A small competition robot gets bumped by other robots. At the rear of its near side, the side plate has openings that need a cover. Sizes are x from the plate's rear edge and z from the floor, in mm.

- Close the openings at x 14 to 36, z 60 to 92, and at x 70 to 124, z 40 to 98.
- Above the plate's top edge at z 115.5, screen the gap from x 0 to 60 up to z 150.
- Two threaded posts take M3 screws at (13, 102.7) and (108, 26.4). Spacers there hold the cover 2 off the plate.
- The plate's lower rear corner is cut from (0, 52) to (38, 14), and its bottom edge is at z 14. Don't stand out past either.
- A bucket slides overhead, its underside falling from z 225 at x 0 at 17.7°. Stay below it.
- Indoor use; one a year.

The cover carries nothing but knocks, so it should give and spring back. Polycarbonate sheet of 2 mm does that where acrylic would crack. One flat blank, cut on a CNC router, needs no mould or die, which suits a single piece. Don't laser-cut it: polycarbonate chars and gives off harmful fumes.

The outline follows the side plate along the bottom and the cut corner, so nothing catches on the floor. It runs to x 133.4, which laps the last opening by 9 mm. Above the plate it narrows to a tab that starts at x 65 and leans out to 76.

The tab's top edge falls from z 178.6 to 154.3. That is the bucket's own 17.7°, so the gap under the bucket stays about 45 mm along the whole edge. At x 60 the tab still stands 159 high and screens the gap.

Two 3.4 mm holes take the M3 screws. The corners away from the plate's cut edge are rounded to 3 mm.

The part in FreeCAD (millimetres):

```python
"""Near end cover, drawn lying flat: x is the brief's x, y is the brief's z, and z runs outward from the cover's inner face."""

import math
import FreeCAD as App
import Part
from FreeCAD import Vector

SHEET = 2
CORNER = 3
CLEAR = 3.4
LOW = 14
DECK = 115.5
REAR_CUT = 38
COVER_POSTS = [(13, 102.7), (108, 26.4)]
COVER_END, COVER_STEP, COVER_NOSE, COVER_TOP = 133.4, 65, (76.2, 154.3), 178.6


def holes(spots, d):
    return [Part.makeCylinder(d / 2, SHEET + 2, Vector(x, y, -1)) for x, y in spots]


def outline(*points):
    """A face from its corners, (x, y) or (x, y, radius)."""
    spots = [Vector(p[0], p[1], 0) for p in points]
    corners = []
    for k, p in enumerate(points):
        spot = spots[k]
        if len(p) == 2:
            corners.append([spot])
            continue
        radius = p[2]
        before = (spots[k - 1] - spot).normalize()
        after = (spots[(k + 1) % len(spots)] - spot).normalize()
        half = before.getAngle(after) / 2
        back = radius / math.tan(half)
        middle = spot + (before + after).normalize() * (radius / math.sin(half) - radius)
        corners.append([spot + before * back, middle, spot + after * back])

    edges = []
    for k, corner in enumerate(corners):
        if len(corner) == 3:
            edges.append(Part.Arc(*corner).toShape())
        edges.append(Part.LineSegment(corner[-1], corners[(k + 1) % len(corners)][0]).toShape())
    return Part.Face(Part.Wire(edges))


step = COVER_STEP
nose = COVER_NOSE

profile = outline((0, LOW + REAR_CUT), (REAR_CUT, LOW), (COVER_END, LOW, CORNER), (COVER_END, DECK, CORNER), (step, DECK, CORNER), (*nose, CORNER), (0, COVER_TOP, CORNER))
cover = profile.extrude(Vector(0, 0, SHEET))
cover = cover.cut(holes(COVER_POSTS, CLEAR))

result = cover
Part.show(result)
```
